Inside a robot's forearm, a motor at the rear drives the wrist through a shaft with a universal joint at each end. The joints' centres are 695 mm apart. Each joint's inner yoke has a hub with a 17 mm bore, a 5 mm keyway and a set screw, and the hub reaches from 14 to 38 mm from its joint's centre. Length changes are taken up elsewhere. The shaft runs at up to 4,800 rpm in both directions, with at most 12 N·m, and nothing supports it between the joints. The forearm is dry and closed. One is needed per robot, or 1,000 a year.

Whirling sizes this shaft, not torque. Held only at its joints, 695 mm apart, a solid steel shaft whirls at a speed that rises with its diameter: about 5,000 rpm at 20 mm, hardly above the running speed, and 7,000 rpm at 28 mm. I take 28 mm, which leaves a margin of 45%.

The ends step down to 17.01 mm for the yokes. Even there, 12 N·m gives only 12 MPa of shear. The steps lie 38 mm from each joint's centre, so the hubs seat against shoulders and fix the distance between the joints. Each end stops 2 mm short of its hub's inner face, so it can't reach the joint's cross. The shaft is 663 mm long.

It is turned from bright 42CrMo4 bar. The long middle keeps its drawn surface, since it touches nothing; only the ends are machined. A keyway 16 mm long and 3 mm deep is milled in each, both on the same side, so that the two joints' yokes stand in line. The middle must be straight, though: at 4,800 rpm, each 0.1 mm by which the shaft's 3 kg lie off the axis pulls with about 75 N. So the finished shaft is pressed straight until its middle runs true to the end seats within 0.1 mm.

CAD program (FreeCAD, mm):

```python
"""Straight drive shaft."""

import FreeCAD as App
import Part
from FreeCAD import Vector

EDGE = 0.5  # chamfer of turned edges
PRESS = 0.02
SMALL_KEY = (5, 5, 16, 3)
ARM_REAR = -190
ARM_FRONT = 592
SHAFT_D = 17
SHAFT_SEAT = SHAFT_D + PRESS / 2  # k5: tight in a bearing, a transition fit in a keyed hub
JOINT_CENTRE = 38
END_FLOAT = 3  # of the rear yoke on the motor's spline
YOKE_LIFT = 8 + END_FLOAT
STRAIGHT_SPAN = ARM_FRONT - ARM_REAR - YOKE_LIFT - 2 * JOINT_CENTRE  # between the two joints' centres
DRIVE_SHAFT_D, DRIVE_SHAFT_END, DRIVE_SHAFT_KEY = 28, 16, 27  # whirls at 7,000 rpm; runs at up to 4,800


def turn(points):
    """Revolves a closed (radius, z) outline about the z axis."""
    corners = [Vector(r, 0, z) for r, z in points]
    face = Part.Face(Part.makePolygon(corners + corners[:1]))
    return face.revolve(Vector(0, 0, 0), Vector(0, 0, 1), 360)


def key_seats(shaft, d, *stations):
    """Closed keyways on the +x side of a shaft."""
    width, height, length, depth = SMALL_KEY
    x, r, h = d / 2 - depth, width / 2, (length - width) / 2
    for z in stations:
        slot = Part.Wire([
            Part.LineSegment(Vector(x, r, z - h), Vector(x, r, z + h)).toShape(),
            Part.Arc(Vector(x, r, z + h), Vector(x, 0, z + h + r), Vector(x, -r, z + h)).toShape(),
            Part.LineSegment(Vector(x, -r, z + h), Vector(x, -r, z - h)).toShape(),
            Part.Arc(Vector(x, -r, z - h), Vector(x, 0, z - h - r), Vector(x, r, z - h)).toShape(),
        ])
        shaft = shaft.cut(Part.Face(slot).extrude(Vector(height, 0, 0)))
    return shaft


seat_r, body_r = SHAFT_SEAT / 2, DRIVE_SHAFT_D / 2
start, end = DRIVE_SHAFT_END, STRAIGHT_SPAN - DRIVE_SHAFT_END
body_start, body_end = JOINT_CENTRE, STRAIGHT_SPAN - JOINT_CENTRE

shaft = turn([
    (0, start),
    (seat_r - EDGE, start),
    (seat_r, start + EDGE),
    (seat_r, body_start),
    (body_r - EDGE, body_start),
    (body_r, body_start + EDGE),
    (body_r, body_end - EDGE),
    (body_r - EDGE, body_end),
    (seat_r, body_end),
    (seat_r, end - EDGE),
    (seat_r - EDGE, end),
    (0, end),
])

result = key_seats(shaft, SHAFT_D, DRIVE_SHAFT_KEY, STRAIGHT_SPAN - DRIVE_SHAFT_KEY)
Part.show(result)
```
